The rear wheels of a small indoor robot hang on two legs that rock together about a central pivot. The legs need a tie behind them so that they don't spread.

Sizes are from the pivot's centre plane and the floor:
- Legs: 30 mm square, centred at x = ±55, rear faces in one plane, each with a 6.6 mm fore-and-aft hole at height 170.
- The legs are bolted to the pivot block at height 207.
- Wheels: 150 mm diameter, centred at x = ±99, tops at height 150; they rock with the legs.
- Fixed posts have their inner faces at x = ±135; the rocker swings 3° each way.
- Worst load: the robot tips back and each wheel carries 304 N.
- Wet wiping with disinfectant.
- 20 needed a year.

Each wheel pushes up 44 mm outside its leg, so 304 N gives 13.4 N m, which drives the legs' feet apart. If the tie took all of it, 37 mm below the pivot, it would see about 360 N of tension. That is small for almost any section, so ease of making decides.

I use a plain 190 mm length of 30 × 30 slotted 6063 profile, sawn square and anodised. Its slot takes an M6 nut opposite each leg's hole, so the bar needs no drilling, and the nuts slide to suit the legs. The clamped joint carries the pull by friction. Left as sawn, the ends would have sharp edges, which a hand meets when it wipes the bar, so the outline of both ends, slots included, is broken by 0.25 mm before anodising.

Centred at height 170, its underside is at 155, 5 mm above the wheels. That gap stays the same as the rocker swings, since bar and wheels move together. The ends reach x = ±95, 40 mm past each bolt and 40 mm short of the fixed posts.

The part in CadQuery (millimetres):

```python
"""Rocker bar, drawn upright from one end, z = 0. On the robot it lies along x at height 170, with z = 95 on the pivot's centre plane."""

import cadquery as cq

BRUSH_BREAK = 0.25
GRID = 30
HALF = GRID / 2
SLOT_W, SLOT_LIP, SLOT_DEPTH = 8.2, 2, 9
SLOT_FLANK = [(SLOT_W / 2, -1), (SLOT_W / 2, SLOT_LIP), (8.25, SLOT_LIP), (8.25, 5.3), (4.55, SLOT_DEPTH)]
CORE_D, CORNER_HOLE_D, CORNER_HOLE_AT, PROFILE_R = 6.8, 4.2, 11.5, 2
ROCKER_BAR_LEN = 190


def slot_outline(flank, face):
    """A T-slot in the face that lies so far along +x from the middle of its cell."""
    return [(face - v, u) for u, v in flank] + [(face - v, -u) for u, v in flank[::-1]]


length = ROCKER_BAR_LEN

bar = cq.Workplane("XY").box(GRID, GRID, length, centered=(True, True, False)).edges("|Z").fillet(PROFILE_R)

slot = cq.Workplane("XY").polyline(slot_outline(SLOT_FLANK, HALF)).close().extrude(length)
for turn in (0, 90, 180, 270):
    bar = bar.cut(slot.rotate((0, 0, 0), (0, 0, 1), turn))

# a hand meets both sawn ends when it wipes the bar
bar = bar.faces("<Z or >Z").edges().chamfer(BRUSH_BREAK)

bar = (
    bar.faces(">Z")
    .workplane(origin=(0, 0, 0))
    .hole(CORE_D)
    .faces(">Z")
    .workplane(origin=(0, 0, 0))
    .rarray(2 * CORNER_HOLE_AT, 2 * CORNER_HOLE_AT, 2, 2)
    .hole(CORNER_HOLE_D)
)

result = bar
```
